Please design the lower housing of a micro servo; we need 50,000 a year. Datum: the seam at Z = 0, with X from mid-length.

- It drops into a 27 x 13.1 mm opening and may reach 20 mm down.
- A deck, 24.4 x 11.3 mm, lies across the seam and reaches 0.6 mm below it.
- Four 1.2 mm thread-forming screws, on 23.6 x 9.4 mm, come from above and end at Z = -3.8.
- The motor, 8 mm along X and 10 mm wide, stands at X = 5.8. Its end at Z = -15.6 presses a 2 mm foam pad to 1.4 mm; its tags reach -16.7.
- A glued circuit board has its underside at Z = -8.4. It is 10 mm wide from X = -10 to 1.4, and a tongue 6 mm wide runs on to X = -11.8.
- At the -X end a soft cable relief, neck 5.2 x 2.6 mm, is centred at Z = -12.4. It comes down from the seam with the deck's tongue, which closes the way above it.

A 40 N push on the deck at X = -6 must not part the joint. Dusty, dry use.

The case has to slip into the opening and still clear a 10 mm motor. An outside of 26.5 x 12.6 mm with 1.0 mm walls does both, leaving a room 10.6 mm wide just under the deck. I mould it in PA6-GF30 with 0.5° of draft. It is 18 mm deep, which puts the floor at Z = -17, where the pad is squeezed as asked.

The deck's rim sits in rebates 0.6 mm deep in the side walls. Four 3.0 mm corner columns have 1.0 mm pilot holes. Each screw reaches 3.2 mm into its column; the two nearer the push hold 40 x 17.8 / 23.6 / 2 = 15 N each.

The cable slot is open to the seam, so the relief drops in with its wires attached. Bevels inside the slot keep the tongue from being pushed out. A slide in the mould forms the slot's lands and round end. Four small ledges stand 0.15 mm under the board and catch it if its glue lets go.

The part in CadQuery (millimetres):

```python
"""Case."""

import math
import cadquery as cq

LENGTH, WIDTH = 26.5, 12.6
CASE_DEPTH = 18.0
WALL, DRAFT = 1.0, 0.5
SLOPE = math.tan(math.radians(DRAFT))
CORNER_R = 1.0
BOTTOM_R = 0.8
ROOM_L, ROOM_W = LENGTH - 2 * WALL, WIDTH - 2 * WALL
FLOOR_Z = WALL - CASE_DEPTH
ROOM_CORNER_R, INSIDE_R = 0.6, 0.3
REBATE_W = 11.4  # across the side walls' rebates, which hold the deck's rim
SCREW_PITCH = (23.6, 9.4)
CLEAR_D = 1.4
PILOT_D = 1.0
PILOT_DEPTH = 6.0
CASE_COLUMN_D = 3.0
DECK_T = 1.2
DECK_UNDER = -DECK_T / 2
BOARD_Z = -8.4
LEDGE_X, LEDGE_T, LEDGE_OUT, LEDGE_GAP = (-6.0, -1.0), 1.0, 0.7, 0.15
LEAD_Z = -12.4
RELIEF_R = 0.7
RELIEF_NECK = (5.2, 2.6)
NECK_SQUEEZE = 0.2
SLOT_LAND = 0.5
SLOT_BEVEL = 0.4
TONGUE_FOOT = LEAD_Z + RELIEF_NECK[1] / 2 - NECK_SQUEEZE


def room_outline(column_d, inset):
    """The room's outline, drawn in by inset all round"""
    return (
        cq.Sketch()
        .rect(ROOM_L - 2 * inset, ROOM_W - 2 * inset)
        .rarray(*SCREW_PITCH, 2, 2)
        .circle(column_d / 2 + inset, mode="s")
        .reset()
        .clean()
        .vertices()
        .fillet(ROOM_CORNER_R - inset)
        .reset()
    )


def room(column_d, depth):
    """The hollow of case or cover, from the seam to its rounded floor, with a screw column in each corner"""
    seam = room_outline(column_d, 0)
    floor = room_outline(column_d, abs(depth) * SLOPE).moved(cq.Location(cq.Vector(0, 0, depth)))
    hollow = cq.Workplane().placeSketch(seam, floor).loft()
    return hollow.faces(">Z" if depth > 0 else "<Z").edges().fillet(INSIDE_R)


def slot_outline(z, play, front, back):
    """The lead's slot in the end wall at height z, from x = front to back; with play, the deck's tongue, which the bevels keep from being pushed out"""
    land_end, half = -LENGTH / 2 - z * SLOPE + SLOT_LAND + play, RELIEF_NECK[0] / 2 + (z - TONGUE_FOOT) * SLOPE - play
    side = [(front, half), (land_end, half), (land_end + SLOT_BEVEL, half + SLOT_BEVEL), (back, half + SLOT_BEVEL)]
    points = side + [(x, -y) for x, y in reversed(side)]
    return cq.Wire.makePolygon([cq.Vector(x, y, z) for x, y in points], close=True)


case = (
    cq.Workplane()
    .placeSketch(cq.Sketch().rect(LENGTH, WIDTH).vertices().fillet(CORNER_R).reset())
    .extrude(-CASE_DEPTH, taper=DRAFT)
    .faces("<Z")
    .edges()
    .fillet(BOTTOM_R)
)

# Room; the deck sits on the screw columns and in the rebates of both side walls
case = (
    case.cut(room(CASE_COLUMN_D, FLOOR_Z))
    .cut(cq.Workplane().rect(ROOM_L, REBATE_W).extrude(DECK_UNDER))
    .cut(cq.Workplane().rarray(*SCREW_PITCH, 2, 2).circle(CLEAR_D / 2).extrude(DECK_UNDER))
    .cut(cq.Workplane().rarray(*SCREW_PITCH, 2, 2).circle(PILOT_D / 2).extrude(-PILOT_DEPTH, taper=DRAFT))
)

# Ledges under the board, drawn at their wider feet
ledge_h = BOARD_Z - FLOOR_Z
ledges = (
    cq.Workplane(origin=(0, 0, FLOOR_Z - LEDGE_GAP))
    .pushPoints([(x, side * ROOM_W / 2) for x in LEDGE_X for side in (-1, 1)])
    .rect(LEDGE_T + 2 * ledge_h * SLOPE, 2 * LEDGE_OUT + 2 * ledge_h * SLOPE)
    .extrude(ledge_h, taper=DRAFT)
)
case = case.union(ledges)

# Slot for the lead, open to the seam; the strain relief lies in its round end
slot = cq.Solid.makeLoft(
    [slot_outline(z, 0, -LENGTH / 2 - WALL, -LENGTH / 2 + 2 * WALL) for z in (0, TONGUE_FOOT - NECK_SQUEEZE)],
    True,
)
relief = (
    cq.Workplane(origin=(-LENGTH / 2, 0, LEAD_Z + RELIEF_R))
    .box(2 * WALL, RELIEF_NECK[0], RELIEF_NECK[1] + 2 * RELIEF_R, centered=(False, True, True))
    .edges("|X")
    .fillet(RELIEF_R)
)
case = case.cut(cq.Workplane(obj=slot)).cut(relief)

result = case
```
